We need 40,000 of these gear wheels a year, two for each hand hoist. Each takes half the drive from a 12-tooth pinion: module 1.5, 20 degree pressure angle, profile shift +0.3, teeth 9.9 mm wide, centres 31.5 mm apart. It passes the torque on to an idler shaft through a 12 mm hexagon, 8.3 mm long, between a shoulder and a bearing flange. The stage must reduce 2.5 to 1. At the proof load each wheel carries 50 N m. The two wheels share the load, so their teeth must stand alike to the hexagon, whichever way round they are fitted. They run slowly, in grease.

A reduction of 2.5 from 12 teeth gives 30 teeth. The pinion's +0.3 shift is matched by -0.3 here, which keeps the centres at the standard 31.5 mm. The wheel measures 47.1 mm over its tips.

Thirty divides by six, so each flat of the hexagon spans exactly five teeth and any of the six positions gives the same timing. The hole is 12.15 mm across flats, which lets the wheel slide on after hardening. The wheel is 8 mm wide and sits between shoulder and flange with 0.3 mm to spare on its seat.

The tooth force is 50 / 0.0225 = 2,200 N, or 185 MPa over 8 mm at module 1.5 before the tooth's form is counted. Case-hardened 16MnCr5 carries that and resists wear. The flat disc has no hub or web, so it is quick to hob, and the hexagon is broached.

CAD program (CadQuery, mm):

```python
"""Idler wheel."""

import math
import cadquery as cq

MODULE = 1.5
WHEEL_TEETH = 30
SHIFT = 0.3
BACKLASH = 0.1
WHEEL_Z = (-54, -46)
IDLER_HEX = 12


def polar(r, angle):
    return cq.Vector(r * math.cos(math.radians(angle)), r * math.sin(math.radians(angle)), 0)


def hexagon(flats):
    return cq.Workplane("XY").polygon(6, flats / math.cos(math.pi / 6))


def gear_outline(teeth, shift):
    """Involute teeth of 20 degrees, the first one on +x."""
    pitch_r, pressure = MODULE * teeth / 2, math.radians(20)
    base, tip, root = pitch_r * math.cos(pressure), pitch_r + MODULE * (1 + shift), pitch_r - MODULE * (1.25 - shift)
    at_base = (MODULE * (math.pi / 2 + 2 * shift * math.tan(pressure)) - BACKLASH) / (2 * pitch_r) + math.tan(pressure) - pressure

    def half_angle(r):
        roll = math.acos(min(base / r, 1))
        return math.degrees(at_base - math.tan(roll) + roll)

    radii = [root + 0.75 + (tip - root - 0.75) * k / 5 for k in range(6)]
    foot = half_angle(root) + math.degrees(0.5 / root)
    edges = []
    for a in (360 * k / teeth for k in range(teeth)):
        flanks, feet = [], []
        for side in (-1, 1):
            flank = cq.Edge.makeSpline([polar(r, a + side * half_angle(r)) for r in radii])
            flanks.append(flank)
            feet.append(cq.Edge.makeTangentArc(flank.startPoint(), flank.tangentAt(0) * -1, polar(root, a + side * foot)))
        top = cq.Edge.makeThreePointArc(polar(tip, a - half_angle(tip)), polar(tip, a), polar(tip, a + half_angle(tip)))
        gap = cq.Edge.makeThreePointArc(
            polar(root, a + foot), polar(root, a + 180 / teeth), polar(root, a + 360 / teeth - foot)
        )
        edges += [feet[0], flanks[0], top, flanks[1], feet[1], gap]
    return cq.Wire.assembleEdges(edges)


SLIP = 0.15  # play of a broached or sintered hole on its seat, after hardening
z = WHEEL_Z
bore = hexagon(IDLER_HEX + SLIP).extrude(z[1] - z[0])

gear = (
    cq.Workplane("XY")
    .add(gear_outline(WHEEL_TEETH, -SHIFT))
    .toPending()
    .extrude(z[1] - z[0])
    .cut(bore)
    .translate((0, 0, z[0]))
)

result = gear
```
